An oven door has a painted steel face and, behind it, a thick pane that gets nearly as hot as the chamber. Something must close the door's inside and keep the pane's heat off the face.

Datum: the window's middle, seen from the front. The piece goes in from behind, between turned-in door edges 438 mm apart across and 400 mm in height. It rests on two stiffeners, 17.5 mm behind the face sheet, and is held by four M6 screws at 145 mm left and right, 185 mm up and down. The outer window pane, 252 x 224 mm with 36.5 mm corners, must stay in full view. A latch boss, 37.8 mm in diameter, stands 208.5 mm left and 23 mm up.

The hot pane is about 8 mm behind, and its carriers may touch your piece lightly. 1,000 a year.

At 8 mm from the hot pane most of the heat arrives as radiation, so the best shield is a bright surface. I use 1 mm aluminium 5052-H32, left bare: it reflects well, needs no paint that could brown, and weighs little on the hinges.

The sheet is 434 x 396 mm, which passes between the door's edges with 2 mm to spare all round. Its two upright sides are bent 16 mm toward the face. They stiffen the thin sheet and screen the gap at the door's sides, and stop short of the face sheet so that they carry no heat into it.

The window opening matches the pane's outline. The four screw holes are 7 mm, to take up welding errors in the stiffeners. Round the latch boss I cut a notch with 5 mm of air, open to the left edge, because a closed hole there would leave no metal outside it.

CAD program (OpenSCAD, mm):

```openscad
// Door liner. Bright sheet that closes the door and shields its face from the hot glass.

$fn = 96;

CAB_H = 440;
FOOT_H = 20;
SHELL_T = 1;
MID_Z = FOOT_H + CAB_H / 2;
ROOMY = 7;
CX = 63.5;  // middle of chamber, door and window
SHIELD_W = 434;  // the door's liner
SHIELD_H = 396;
SHIELD_D = 16;
WINDOW_W = 239;
WINDOW_H = 211;
WINDOW_R = 30;
PANE_GROOVE = 6.5;
GUIDE_X = 145;
GUIDE_Z = 185;
LATCH_X = -145;
LATCH_Z = 263;
BOSS_D = 37.8;
eps = 0.01;

module rounded_rect(w, h, r) {
    offset(r = r) square([w - 2 * r, h - 2 * r], center = true);
}

// Bent sheet, open at the top: inside radius t, outside radius 2 t.
module folded(w, d, t, width) {
    rotate([90, 0, 0])
        linear_extrude(width, center = true)
            intersection() {
                translate([-w / 2, 0]) square([w, d]);
                translate([0, d])
                    difference() {
                        rounded_rect(w, 2 * d, 2 * t);
                        rounded_rect(w - 2 * t, 2 * d - 2 * t, t);
                    }
            }
}

module openings() {
    rounded_rect(WINDOW_W + 2 * PANE_GROOVE, WINDOW_H + 2 * PANE_GROOVE, WINDOW_R + PANE_GROOVE);
    for (x = [-GUIDE_X, GUIDE_X], y = [-GUIDE_Z, GUIDE_Z])
        translate([x, y]) circle(d = ROOMY);
    translate([LATCH_X - CX, LATCH_Z - MID_Z])
        rounded_rect(BOSS_D + 10, BOSS_D + 10, 8);
}

difference() {
    folded(SHIELD_W, SHIELD_D, SHELL_T, SHIELD_H);
    translate([0, 0, -eps])
        linear_extrude(SHIELD_D + 2 * eps) openings();
}
```
